- Job: finger button over a tactile switch in a toy controller, six in each, 1.2 million a year.
- Datum: the circuit board's top face on the switch's axis; heights in mm.
- Switch: round plunger, 2.5 across, tip at 15.0; travel 0.25 at 1.6 N. It may stand slightly tall after soldering.
- Panel: underside at 14.3, outer face at 15.4, with a 5.5 hole.
- The nearest equal button is 7.7 away.
- It is pushed onto the plunger before the panel goes on, and must not come out through the panel afterwards.
- Found by touch, so it should stand 2 to 3 proud.

The plunger ends below the panel's outer face, so the cap has to carry the press up through the hole. It is 5 mm across, which leaves about 0.25 mm all round, and its rounded top stands 2.3 mm proud.

A flange 6.4 mm across is wider than the hole, so the panel traps the button. It still leaves 1.3 mm to the next one. The flange stops 0.5 mm below the panel, so a switch that stands tall isn't held pressed.

A 2.5 mm deep socket takes the plunger with 0.03 mm of clearance, and three flats that give by 0.035 mm hold it on. The piece is ABS. Flange, socket and cap all draw along one axis, which suits a simple multi-cavity mould at 1.2 million a year.

The model, in CadQuery:

```python
"""Small button, on the switch's axis. z counts from the controller's back, 15.1 below the circuit board's top face.
FACE is the controller's face round the panel; the panel's own outer face is sunk 0.5 below it, at z = 30.5."""

import math

import cadquery as cq

SOCKET_PLAY, CRUSH, BUTTON_CRUSH = 0.03, 0.045, 0.035  # a socket clears its shaft, and grips it by ribs that give
FACE = 31
WALL = 1.6
SMALL_D = 5
BUTTON_TOP = FACE + 1.8
FLANGE_W, FLANGE_GAP = 0.7, 0.5  # the gap keeps the face from pressing a tall switch
PLUNGER_D = 2.5
PLUNGER_TOP = 15
PLUNGER_GRIP = 2.5
MAIN_Z = 13.9
MAIN_T = 1.2
MAIN_TOP = MAIN_Z + MAIN_T


def turned(points, rounds=()):
    """A solid of revolution about z through (radius, z) points; rounds: (index of a point, radius)."""
    half = cq.Sketch().polygon([*points, points[0]])
    for index, radius in rounds:
        half = half.reset().vertices(cq.selectors.NearestToPointSelector((*points[index], 0))).fillet(radius)
    return cq.Workplane("XZ").placeSketch(half.reset()).revolve(360, (0, 0, 0), (0, 1, 0))


def crush_ribs(d, z0, z1, count=3, crush=CRUSH):
    """Flats in the socket for a shaft of d: they take up the tolerance, and spare the hub."""
    plane = cq.Workplane("XY", origin=(0, 0, z0))
    opening = (
        plane.polygon(count, (d - 2 * crush) / math.cos(math.pi / count))
        .extrude(z1 - z0)
        .rotate((0, 0, 0), (0, 0, 1), 180 / count)
    )
    return plane.circle(d / 2 + 2 * SOCKET_PLAY).extrude(z1 - z0).cut(opening)


d = SMALL_D

r, bore, flange, seat = d / 2, PLUNGER_D / 2 + SOCKET_PLAY, FACE - WALL - FLANGE_GAP, MAIN_TOP + PLUNGER_TOP
foot = seat - PLUNGER_GRIP
cap = turned([(bore + 0.3, foot), (bore + 1.1, foot), (bore + 1.12, flange - 0.9), (r + FLANGE_W, flange - 0.9), (r + FLANGE_W - 0.02, flange), (r, flange), (r - 0.06, BUTTON_TOP - 0.3),
              (0, BUTTON_TOP), (0, seat), (bore, seat), (bore, foot + 0.3)], [(6, 0.8)])

result = cap.union(crush_ribs(PLUNGER_D, foot + 0.5, seat, crush=BUTTON_CRUSH))
```
